This carriage takes a payload through side slots in a stage's cover. Datum: its middle x 0, centreline y 0, machine bed z 0; mm.

- Four guide blocks, tops z 70, at x ±58, y ±82.5; M5 at 36 × 32.
- Nut bracket, top z 70: M6 at x 29 and 47, y ±22.
- Payload on z 106: M6 at x −49 and 68, 5 mm pins at x 57, all y ±133.25. 22.7 kg, 968 N thrust; about 5.4 kN lengthwise in an end crash.
- Slots z 70.5 to 86.5 in covers out to y ±124.5; cover underside z 101.5.
- Seal strips, z 65.5 to 91.5, must rise 7.5 off the covers on 0.5 liners, bending at 75 radius.
- Strip housings hang from z 94: M3 at x ±84 and ±100, y ±135; x ±27, y ±136.5.
- Each end: four 25 × 25 bumpers, M6 × 12 studs, y ±48 and ±80, z 84.5; 7 stroke, 4,100 N each.
- Two 11 mm rollers at y ±50 to support the cover.
- Nut's grease hole: x 62.5, z 65; fed from the +x end, z 82.
- 300 a year.

Deck, necks and wings keep one cross-section along the travel, so the carriage is extruded in 6061-T6, sawn to 216 mm and milled. The four block seats are cut together, which keeps them in one plane.

The necks are 12 mm thick, z 73 to 85, and clear the slot by 2.5 mm below and 1.5 above. Outside the cover a web 5.5 mm thick rises to each wing. All 22.7 kg on one wing bends it by only about 1.4 MPa; the strip's passage sets its thickness.

Below the wings each side is milled to a ramp, 16° up to a flat crest 121 mm long. The web stops at x ±87, where the ramp has thinned it to 0.9 mm.

Bays at both ends set the bumpers back, so they stand 7 mm beyond the necks. The necks then meet the caps only when the bumpers are fully pressed.

Pockets in the deck hold the rollers 1 mm under the cover. A drilling from the +x end feeds a bush seat above the nut's grease hole.

The model, in CadQuery:

```python
"""Carriage."""

from math import radians, tan
import cadquery as cq

SIDE = 124.5
STOCK = 1  # left on the extruded sole and pads for milling
AXIS_Z = 45
RAIL_Y = 82.5
RAIL_Z = 40
LIFT, RAMP_ANGLE, RAMP_R, CREST = 7.5, 16, 75, 71  # the strip's way through the wing
RAMP_SLOPE = tan(radians(RAMP_ANGLE))
LINER_T = 0.5
CARRIAGE_L = 216
NOSE = CARRIAGE_L / 2
UNDER_Z, DECK_Z, NECK_Z = RAIL_Z + 30, 97, (73, 85)  # on square blocks 20
NECK_X = (-105, 107)  # the necks meet a cap before a seal guide reaches its strip clamp
WEB_X = 87  # half the web that carries a wing; it stops where the ramp has thinned it to 0.9
WING_Y, WING_Z, WING_R = (126, 140.5), (94, 106), 8
WING_MID = sum(WING_Y) / 2
PAYLOAD_X, PILOT_X, SINK = (-49, 68), 57, 0.75  # holes in the wings, and their chamfer
WING_COVER_SCREW = (27, 136.5)
GUIDE_SCREWS, KEEPER = ((84, 135), (100, 135)), (5.5, 11)
BLOCK_X, BLOCK_HOLES = 58, (36, 32)
DECK_Y, BAY_Y, BUMPER_YS, BUMPER_Z = 93, 110, (48, 80), 84.5
BUMPER_D, BUMPER_L, BUMPER_STUD = 25, 25, (6, 12)
BUMPER_STROKE = 7
DECK_X = (NECK_X[0] + BUMPER_L - BUMPER_STROKE, NECK_X[1] - BUMPER_L + BUMPER_STROKE)  # floors of the bumpers' bays
ROLLER_D = 11
ROLLER_W = 8
ROLLER_Y = 50
PIN_D = 4
PIN_L = 30
ROLLER_POCKET = 10
NUT_FLATS = 40
BRACKET_X = 56  # seat of the nut's flange; it faces away from the bearing block, so that a key reaches its screws
NUT_NIPPLE_Z = 82
GREASE_X, FLAT_Z = BRACKET_X + 6.5, AXIS_Z + NUT_FLATS / 2  # the nut's grease hole
BUSH_D, BUSH_BORE, BUSH_L, BUSH_GAP = 12, 5, 11, 0.25
BOTH = (-1, 1)

BRACKET_GRID = [(x, s * 22) for x in (9, 27) for s in BOTH]
BLOCK_SEATS = [(s * BLOCK_X + u * BLOCK_HOLES[0] / 2, t * RAIL_Y + v * BLOCK_HOLES[1] / 2)
               for t in BOTH for v in BOTH for s in BOTH for u in BOTH]
BRACKET_SEATS = [(BRACKET_X - x, y) for x, y in BRACKET_GRID]
PAYLOAD_TAPS = [(x, s * WING_MID) for s in BOTH for x in PAYLOAD_X]
PILOT_HOLES = [(PILOT_X, s * WING_MID) for s in BOTH]
KEEPER_TAPS = [(t * KEEPER[0], s * ROLLER_Y + t * KEEPER[1]) for s in BOTH for t in BOTH]
GUIDE_TAPS = [(s * x, t * y) for t in BOTH for s in BOTH for x, y in GUIDE_SCREWS]
WING_COVER_TAPS = [(s * WING_COVER_SCREW[0], t * WING_COVER_SCREW[1]) for t in BOTH for s in BOTH]
BUMPER_TAPS = [(t * y, 0) for t in BOTH for y in BUMPER_YS]


def thread(d, depth, pitch):
    """Sizes for cboreHole: a thread and the drilling under it."""
    return round(d - pitch, 1), d, depth, depth + 3 * pitch


def reamed(d, depth):
    """Sizes for cboreHole: a reamed hole and the drilling under it."""
    return round(d - 0.2, 1), d, depth, depth + 1


def mirrored(half):
    return half + [(-u, *rest) for u, *rest in reversed(half)]


def outline(corners):
    """A face through corners (u, v) or (u, v, radius)."""
    points = [c[:2] for c in corners]
    sketch = cq.Sketch().polygon([*points, points[0]])
    for u, v, radius in (c for c in corners if len(c) == 3):
        sketch = sketch.reset().vertices(cq.selectors.NearestToPointSelector((u, v, 0))).fillet(radius)
    return sketch.reset()


def ramp_plan():
    """The carriage under its wings, seen from above: a lined ramp on each side lifts the strip off the magnets."""
    crest = SIDE + LIFT - LINER_T
    near, far = ((x, crest - (abs(x) - CREST) * RAMP_SLOPE) for x in NECK_X)
    side = [near, (-CREST, crest, RAMP_R), (CREST, crest, RAMP_R), far]
    return outline([(x, -y, *r) for x, y, *r in side] + side[::-1])


def carriage_section():
    web, low, top = SIDE + LIFT, WING_Z[0] - STOCK, WING_Z[1] + STOCK
    return outline(mirrored([
        (107, UNDER_Z - STOCK, 0.5), (109.5, NECK_Z[0], 2), (web, NECK_Z[0], 0.5), (web, low, 0.4),
        (WING_Y[1], low, 0.4), (WING_Y[1], top, 0.5), (WING_Y[0], top, 0.5), (WING_Y[0], NECK_Z[1], 1),
        (DECK_Y, NECK_Z[1], 0.4), (DECK_Y, DECK_Z, 4)]))


def facing_down(x, z):
    """A workplane whose holes go up."""
    return cq.Workplane(cq.Plane(origin=(x, 0, z), xDir=(1, 0, 0), normal=(0, 0, -1)))


def facing_out(x, z, s):
    """A workplane on an end of the deck."""
    return cq.Workplane(cq.Plane(origin=(x, 0, z), xDir=(0, 1, 0), normal=(s, 0, 0)))


wing_plan = (
    cq.Workplane("XY", origin=(0, 0, UNDER_Z))
    .rect(CARRIAGE_L, 2 * WING_Y[1])
    .extrude(WING_Z[1] - UNDER_Z)
    .edges("|Z").fillet(WING_R)
)
beside_ramps = (
    cq.Workplane("XY")
    .rect(2 * CARRIAGE_L, 3 * SIDE)
    .extrude(WING_Z[0])
    .cut(cq.Workplane("XY").placeSketch(ramp_plan()).extrude(WING_Z[0]))
)
body = (
    cq.Workplane("YZ", origin=(-NOSE, 0, 0))
    .placeSketch(carriage_section())
    .extrude(CARRIAGE_L)
    .intersect(wing_plan)
    .cut(beside_ramps)
)

for s, x in zip(BOTH, DECK_X):
    # bays for the bumpers
    body = body.cut(facing_out(x, BUMPER_Z, s).rect(2 * BAY_Y, 2 * BUMPER_D).extrude(BUMPER_L))
for s in BOTH:
    # blunt ends on the webs
    body = body.cut(
        facing_out(s * WEB_X, (NECK_Z[1] + WING_Z[0]) / 2, s)
        .pushPoints([(t * WING_Y[0], 0) for t in BOTH])
        .rect(8, WING_Z[0] - NECK_Z[1])
        .extrude(NOSE - WEB_X)
    )

deck = cq.Workplane("XY", origin=(0, 0, DECK_Z))
rollers = [(0, s * ROLLER_Y) for s in BOTH]
roller_pockets = (
    deck.pushPoints(rollers)
    .rect(ROLLER_D + 8, ROLLER_W + 0.6)
    .extrude(-ROLLER_POCKET)
    .edges("|Z").fillet(3.5)
)
pin_slots = (
    cq.Workplane("XY", origin=(0, 0, DECK_Z))
    .pushPoints(rollers)
    .slot2D(PIN_L + PIN_D + 0.1, PIN_D + 0.1, 90)
    .extrude(-PIN_D)
)
body = body.cut(roller_pockets).cut(pin_slots)

# holes in the deck
body = (
    body.copyWorkplane(cq.Workplane("XY", origin=(0, 0, DECK_Z)))
    .pushPoints(BLOCK_SEATS).cboreHole(5.5, 10, 16)
    .pushPoints(BRACKET_SEATS).cboreHole(6.6, 11, 13)
    .pushPoints(KEEPER_TAPS).cboreHole(*thread(5, 10, 0.8))
)

# holes in the wings
body = (
    body.copyWorkplane(cq.Workplane("XY", origin=(0, 0, WING_Z[1])))
    .pushPoints(PAYLOAD_TAPS).cboreHole(*thread(6, 12, 1))
    .pushPoints(PILOT_HOLES).cboreHole(*reamed(5, 9))
)
body = (
    body.copyWorkplane(facing_down(0, WING_Z[0]))
    .pushPoints(GUIDE_TAPS + WING_COVER_TAPS).cboreHole(*thread(3, 7.5, 0.5))
)

for s, x in zip(BOTH, DECK_X):
    body = (
        body.copyWorkplane(facing_out(x, BUMPER_Z, s))
        .pushPoints(BUMPER_TAPS).cboreHole(*thread(BUMPER_STUD[0], BUMPER_STUD[1] + 2, 1))
    )

# the nipple's thread and the grease's way to the nut
body = (
    body.copyWorkplane(facing_out(DECK_X[1], NUT_NIPPLE_Z, 1))
    .pushPoints([(0, 0)]).cboreHole(9, 10, 9, DECK_X[1] - GREASE_X + BUSH_BORE / 2)
)
body = (
    body.copyWorkplane(facing_down(GREASE_X, UNDER_Z))
    .pushPoints([(0, 0)])
    .cboreHole(BUSH_BORE, BUSH_D + 0.1, FLAT_Z + BUSH_GAP + BUSH_L - UNDER_Z, NUT_NIPPLE_Z - UNDER_Z)
)

body = body.faces(">Z").edges("%CIRCLE").filter(lambda e: e.IsClosed()).chamfer(SINK)

result = body
```
